- Side wall of an arc chute in a 690 V switch; two face each other, 24 mm apart, with the arc between them.
- Sizes run from the rotor's axis.
- It carries five steel plates on rays leaning 27, 32, 37, 42 and 47° forward of upright. Each has tabs 1.6 mm wide and 1 mm thick at 27.5 and 42 mm from the axis, to be staked outside.
- It also carries a front wall 1 mm thick, 38.5 mm forward, by tabs 4 mm high, with 0.6 mm radii at their roots, centred 20 and 41 mm up.
- The housing offers two moulded pegs, 4 mm in diameter, 23.6 mm up: one 6 mm forward, one 10 mm rearward.
- Behind the chute, the space is bounded by a bearing sleeve of 18.5 mm radius and a roof 29 mm up. Above the roof, the housing's wall stands 14 mm forward.
- The viewing window below ends 14 mm up.
- 180,000 a year; one shape for both sides is wanted.

An arc burns beside this wall, so it must insulate and stay stiff when thin. I use 1 mm G10 glass-epoxy sheet, in its flame-retardant grade FR-4, and rout it. The flat outline has no handed features, so one piece serves left and right.

The main area runs from 14 mm up, above the window, to 47 mm, and from 41 to 14.3 mm in front of the axis. It holds two slots for the front wall and, with the root of the tail behind it, ten for the plates.

A tail reaches back over the two pegs, whose 4.3 mm holes are 16 mm apart. They fix position and angle without fasteners. The tail's lower edge is 18.7 mm up, 0.2 mm clear of the sleeve, and its top stays 0.5 mm under the roof. The two inner corners where the tail meets the main area have a 1 mm radius, because a router cannot cut them sharp. The housing leaves room for it.

Plate slots are 2.2 × 1.2 mm with round ends, as a router leaves them. The inner ones are closest: 2.4 mm between centres leaves a 1.2 mm web, still more than the sheet's thickness.

The part in FreeCAD (millimetres):

```python
"""Chute cheek."""

import FreeCAD as App
import Part
from FreeCAD import Vector

CHAMBER_H = 58
CHUTE_T = 1
CHUTE_FRONT = -41
CHUTE_BACK = -14.3
CHUTE_FOOT = 14
CHUTE_TOP = 47
TAIL_FOOT, CHUTE_PEG, CHUTE_PEGS = 18.7, 4, ((-6, 23.6), (10, 23.6))
TAIL_R = 1  # a router cannot cut the tail's inner corners sharp
SHIELD_Y = -38.5
SHIELD_TAB = 4
SHIELD_TABS = (20, 41)
SHIELD_R = 0.6
FAN = (27, 32, 37, 42, 47)  # the plates lie on rays from the rotor's axis
TABS = (27.5, 42)
TAB_SLOT_L = 2.2
TAB_SLOT_W = 1.2


def slot(length, width):
    """A cutter for a round-ended slot along y, centred on the origin."""
    r = width / 2
    h = length / 2 - r
    z = -CHUTE_T
    edges = [
        Part.LineSegment(Vector(r, -h, z), Vector(r, h, z)),
        Part.Arc(Vector(r, h, z), Vector(0, h + r, z), Vector(-r, h, z)),
        Part.LineSegment(Vector(-r, h, z), Vector(-r, -h, z)),
        Part.Arc(Vector(-r, -h, z), Vector(0, -h - r, z), Vector(r, -h, z)),
    ]
    wire = Part.Wire([e.toShape() for e in edges])
    return Part.Face(wire).extrude(Vector(0, 0, 2 * CHUTE_T))


tail, under = CHUTE_PEGS[1][0] + 5, CHAMBER_H / 2 - 0.5
outline = [
    (CHUTE_FRONT, CHUTE_FOOT),
    (CHUTE_BACK, CHUTE_FOOT),
    (CHUTE_BACK, TAIL_FOOT),
    (tail, TAIL_FOOT),
    (tail, under),
    (CHUTE_BACK, under),
    (CHUTE_BACK, CHUTE_TOP),
    (CHUTE_FRONT, CHUTE_TOP),
]
points = [Vector(x, y, -CHUTE_T / 2) for x, y in outline]
cheek = Part.Face(Part.makePolygon(points + points[:1])).extrude(Vector(0, 0, CHUTE_T))
corners = [Vector(CHUTE_BACK, y, 0) for y in (TAIL_FOOT, under)]
inner = [e for e in cheek.Edges if any((e.CenterOfMass - c).Length < 0.01 for c in corners)]
cheek = cheek.makeFillet(TAIL_R, inner)

cutters = [
    Part.makeCylinder(CHUTE_PEG / 2 + 0.15, 2 * CHUTE_T, Vector(x, y, -CHUTE_T))
    for x, y in CHUTE_PEGS
]
tab_slot = slot(TAB_SLOT_L, TAB_SLOT_W)
for a in FAN:
    for r in TABS:
        cutters.append(tab_slot.translated(Vector(0, r, 0)).rotated(Vector(0, 0, 0), Vector(0, 0, 1), a))
shield_slot = slot(SHIELD_TAB + 2 * SHIELD_R + 0.5, CHUTE_T + 0.3)
for z in SHIELD_TABS:
    cutters.append(shield_slot.translated(Vector(SHIELD_Y, z, 0)))

result = cheek.cut(cutters)
Part.show(result)
```
